A suction hose joins a vacuum gripper through a short aluminium tube. This part fastens the tube to the gripper's flat roof.

Datum: the inlet's centre on the roof, x lengthwise.
- Inlet bore 29 mm. A rimmed screen, 38 x 0.8 mm, lies over it in a seat 0.5 mm deep and must be held there.
- Four M5 rivet nuts at x = ±27.5, y = ±23.5; their heads stand up 1 mm and are 10 mm across.
- Keep clear of slot mouths from y = ±39.2 outward, and of a 10 mm washer centred at x = 43.
- Tube: 32 mm outside, 29 mm bore, with a 31 x 2 mm spigot at its foot, joined permanently and airtight.
- Airtight against the roof at -0.8 bar.
- The hose may pull 100 N sideways, 41 mm above the roof.
- The screen comes out for cleaning with ordinary tools.
- 400 a year.

The tube is aluminium, so a flange of 6061-T6 plate can be welded to it. The blank is laser cut with its holes. Welding warps it, so the underside is faced and grooved afterwards.

At 75 mm square it clears the slot mouths by 1.7 mm and the washer by 0.5 mm. The 31.4 mm hole takes the spigot with 0.4 mm of play. Since the spigot is 2 mm long and the flange 3.5 mm thick, the weld has room inside the hole, clear of the sealing face.

A 42 x 2 mm O-ring seals inside the screws. Its groove is 1.5 mm deep, a squeeze of a quarter, and leaves 2 mm of metal. Within it, a seat of 38.5 x 0.5 mm covers the screen's rim, which stands 0.3 mm above the roof.

Recesses of 10.6 x 1 mm fit over the nut heads, so the flange lies flat and is located by them. Four spare 4 mm holes stand at the corners.

The part in FreeCAD (millimetres):

```python
"""Connector flange."""

import FreeCAD as App
import Part
from FreeCAD import Vector

M5_CLEAR = 5.5
SPIGOT_D = 31
SPIGOT_PLAY = 0.4
FLANGE_SIZE, FLANGE_T, FLANGE_R = 75, 3.5, 4
FLANGE_SCREWS, CORNER_HOLES, CORNER_HOLE_D = (55, 47), 65, 4
INLET_GROOVE_BORE, INLET_GROOVE_WIDTH, INLET_GROOVE_DEPTH = 42.4, 2.7, 1.5  # the ring clings to its inner wall and is squeezed by a quarter
SCREEN_SEAT_D, SCREEN_SEAT_DEPTH = 38.5, 0.5  # one in the roof, and one in the flange that keeps the weld off it
NUT_HEAD_H = 1
NUT_ROOM_D, NUT_ROOM_LEAD = 10.6, 0.3  # their heads enter the flange and locate it
SIDES = (-1, 1)
FLANGE_HOLES = [Vector(a * FLANGE_SCREWS[0] / 2, b * FLANGE_SCREWS[1] / 2, 0) for a in SIDES for b in SIDES]


def flange_outline():
    corner = Vector(-FLANGE_SIZE / 2, -FLANGE_SIZE / 2, 0)
    plate = Part.makeBox(FLANGE_SIZE, FLANGE_SIZE, FLANGE_T, corner)
    uprights = [e for e in plate.Edges if abs(e.CenterOfMass.z - FLANGE_T / 2) < 1e-6]
    plate = plate.makeFillet(FLANGE_R, uprights)
    plate = plate.cut(Part.makeCylinder((SPIGOT_D + SPIGOT_PLAY) / 2, FLANGE_T))
    for p in FLANGE_HOLES:
        plate = plate.cut(Part.makeCylinder(M5_CLEAR / 2, FLANGE_T, p))
    for a in SIDES:
        for b in SIDES:
            p = Vector(a * CORNER_HOLES / 2, b * CORNER_HOLES / 2, 0)
            plate = plate.cut(Part.makeCylinder(CORNER_HOLE_D / 2, FLANGE_T, p))
    return plate


flange = flange_outline()
groove = Part.makeCylinder(INLET_GROOVE_BORE / 2 + INLET_GROOVE_WIDTH, INLET_GROOVE_DEPTH)
groove = groove.cut(Part.makeCylinder(INLET_GROOVE_BORE / 2, INLET_GROOVE_DEPTH))
flange = flange.cut(groove)
flange = flange.cut(Part.makeCylinder(SCREEN_SEAT_D / 2, SCREEN_SEAT_DEPTH))
for p in FLANGE_HOLES:
    flange = flange.cut(Part.makeCylinder(NUT_ROOM_D / 2, NUT_HEAD_H, p))
    flange = flange.cut(Part.makeCone(NUT_ROOM_D / 2 + NUT_ROOM_LEAD, NUT_ROOM_D / 2, NUT_ROOM_LEAD, p))

result = flange.removeSplitter()
Part.show(result)
```
